This column carries the right end of the bridge on a benchtop screwdriving robot. Datum: bench top z = 0; x = 0 at the column's middle, positive to the rear.

- Base plate: top z = 32, 9 mm holes at x = ±48, 6 mm dowel at x = 0.
- Bridge floor: underside z = 551, 9 mm holes at x = -28 and 42, dowel at x = -11.
- Cover: wraps the outer side, flanges 117 mm apart inside, with holes at z = 190, 365 and 540.
- Screen arm: two M6 bolts at x = -40, z = 380 and 531, each through a 16 mm spacer. The load is 60 N, 350 mm out.
- Customer's brackets: M5 screws at x = ±44, eleven each at 10 mm pitch, z = 188 to 288.
- Leads: pass from the base to the outer side near z = 100, in a bundle up to 50 mm wide.

The head's drive pushes the top sideways with up to 68 N. It is at rest when a screw is driven. 200 a year, dry indoor use.

Everything bolts to a face, an end or an edge, so a plain plate does the job: 6061-T6, 15 mm thick, 117 mm wide and 519 mm tall. Both ends are milled in one set-up, which keeps the height true and the ends parallel. The 15 mm leaves 3.5 mm of wall either side of the M8 threads in the ends.

Sideways is the soft direction. With both ends held square, 12EI/L³ is 195 N/mm. The window for the leads takes about a quarter of that, so 68 N moves the top about 0.45 mm. That is acceptable only because the head rests before it drives; settling must be tested.

The arm's 21 N m pulls the upper bolt, 151 mm above the lower one, with about 140 N. Around each M6 thread a seat 16 mm wide and 3 mm deep takes the spacer. Leads pass a 60 x 80 mm window with 10 mm corners. The top edge also has a notch 34 mm wide and 10 mm deep.

CAD program (CadQuery, mm):

```python
"""Right column."""

import cadquery as cq


def pm(half, middle=0):
    return (middle - half, middle + half)


def grid(us, vs):
    return [(u, v) for u in us for v in vs]


def row(middle, pitch, count):
    return [middle + pitch * (k - (count - 1) / 2) for k in range(count)]


PITCH = {3: 0.5, 4: 0.7, 5: 0.8, 6: 1.0, 8: 1.25}
T = 1.5  # all covers
LEAD_IN = 0.5  # chamfer at the mouth of a bore that fits
DOWEL = (6, 20)
TIGHT = -0.02
FOOT_H = 20
BASE_T = 12
BASE_TOP = FOOT_H + BASE_T
COLUMN_HALF = 60
COLUMN_T = 15
COLUMN_TOP = 551
COLUMN_FOOT_SCREWS, COLUMN_HEAD_SCREWS, COLUMN_DOWELS = pm(48), (-28, 42), (0, -11)
COLUMN_COVER_Z = row(365, 175, 3)
MOUNT_HOLES = grid(pm(44), row(238, 10, 11))
CABLE_WINDOW = (0, 100, 60, 80)  # x, z, width, height
CABLE_NOTCH_X, CABLE_NOTCH_W, CABLE_NOTCH_H = 14, 34, 10
ARM_BOLTS = grid([-40], (380, 531))
ARM_SEAT = (16, 3)


def tap(body, plane, points, m, depth):
    """A blind thread at its major diameter, with the tap drill's run-out under it."""
    body = body.copyWorkplane(cq.Workplane(plane)).pushPoints(points).hole(m - PITCH[m], depth + 2 * PITCH[m])
    return body.copyWorkplane(cq.Workplane(plane)).pushPoints(points).hole(m, depth)


def seat(body, plane, points, d, depth):
    """A bore that fits, with its lead-in."""
    return body.copyWorkplane(cq.Workplane(plane)).pushPoints(points).cskHole(d, d + 2 * LEAD_IN, 90, depth)


def window(x, z, length, width, radius):
    """A cutter for an opening with round corners."""
    return cq.Workplane("XY").box(length, COLUMN_T, width).edges("|Y").fillet(radius).translate((x, 0, z))


half = COLUMN_HALF - T
outside = cq.Plane(origin=(0, -COLUMN_T / 2, 0), xDir=(1, 0, 0), normal=(0, -1, 0))
foot = cq.Plane(origin=(0, 0, BASE_TOP), xDir=(1, 0, 0), normal=(0, 0, -1))
head = cq.Plane(origin=(0, 0, COLUMN_TOP), xDir=(1, 0, 0), normal=(0, 0, 1))

column = (
    cq.Workplane("XY", origin=(0, 0, BASE_TOP))
    .box(2 * half, COLUMN_T, COLUMN_TOP - BASE_TOP, centered=(True, True, False))
    .copyWorkplane(cq.Workplane(outside))
    .pushPoints(ARM_BOLTS)
    .cboreHole(6, *ARM_SEAT)
    .faces("<Y")
    .edges("%CIRCLE")
    .chamfer(LEAD_IN)
    .cut(window(*CABLE_WINDOW, 10))
    .cut(window(CABLE_NOTCH_X, COLUMN_TOP, CABLE_NOTCH_W, 2 * CABLE_NOTCH_H, 8))
)
column = tap(column, outside, MOUNT_HOLES, 5, 9)

for end, screws, dowel in (
    (foot, COLUMN_FOOT_SCREWS, COLUMN_DOWELS[0]),
    (head, COLUMN_HEAD_SCREWS, COLUMN_DOWELS[1]),
):
    column = tap(column, end, grid(screws, [0]), 8, 20)
    column = seat(column, end, [(dowel, 0)], DOWEL[0] + TIGHT, DOWEL[1] / 2 + 2)

for edge in (-1, 1):
    flank = cq.Plane(origin=(edge * half, 0, 0), xDir=(0, edge, 0), normal=(edge, 0, 0))
    column = tap(column, flank, grid([0], COLUMN_COVER_Z), 4, 8)

result = column
```
